The shoulder end of a robot's lower arm has a round opening of 297 mm, through which its main screws are tightened, and this part closes it. Round the opening runs a flat land of 340 mm outside diameter with six M8 threads on a 318 mm circle, the first 30° above the forward direction; a twin hose clamp also stands on the part, at the opening's centre, with an 8 mm foot and two M8x20 screws 56 mm apart on a line 63° above forward. The hoses may pull along that line with 300 N, 100 mm above the part, in an indoor hall; we need 600 a year.

A plain disc does both jobs. It is laser-cut from 10 mm aluminium 6061-T6, its edges are broken, and it is painted.

The clamp sets the thickness. Its pull makes 300 N × 0.1 m = 30 Nm, which the two screws take as 30 / 0.056 = 540 N each. Ten millimetres give them 1.25 diameters of thread in aluminium, so they need no inserts or nuts. The threads go right through, and the screws end 2 mm behind the disc.

The diameter is 336 mm, just inside the land. That leaves 4.5 mm of metal outside the 9 mm clearance holes, and the disc overlaps the opening by almost 20 mm all round. Six screws hold it, so the shoulder's main screws can be reached again without disturbing anything but the hoses.

The part in CadQuery (millimetres):

```python
"""Hub cover, laid flat: X is forward, Y up and Z out of the arm, from the opening's centre on the land."""

import cadquery as cq

CLEARANCE = {3: 3.4, 4: 4.5, 6: 6.6, 8: 9, 10: 11, 12: 13.5, 16: 17.5, 24: 25}

CLAMP_BOLTS = [(-28, 0), (28, 0)]
BOLT_SIZE = 8
HUB_COVER = (336, 10)
HUB_BOLTS = (318, 6)  # pitch circle, count
HUB_CLAMP = cq.Plane(origin=(0, 0, HUB_COVER[1]), xDir=(1, 2, 0), normal=(0, 0, 1))  # on the cover

# Cover with its clearance holes, straddling the X axis
part = (
    cq.Workplane("XY")
    .circle(HUB_COVER[0] / 2)
    .extrude(HUB_COVER[1])
    .faces(">Z")
    .workplane()
    .polarArray(HUB_BOLTS[0] / 2, 180 / HUB_BOLTS[1], 360, HUB_BOLTS[1])
    .hole(CLEARANCE[BOLT_SIZE])
)

# Tapped holes for the clamp, right through the cover
part = (
    part.copyWorkplane(cq.Workplane(HUB_CLAMP))
    .pushPoints(CLAMP_BOLTS)
    .hole(BOLT_SIZE)
)

result = part
```
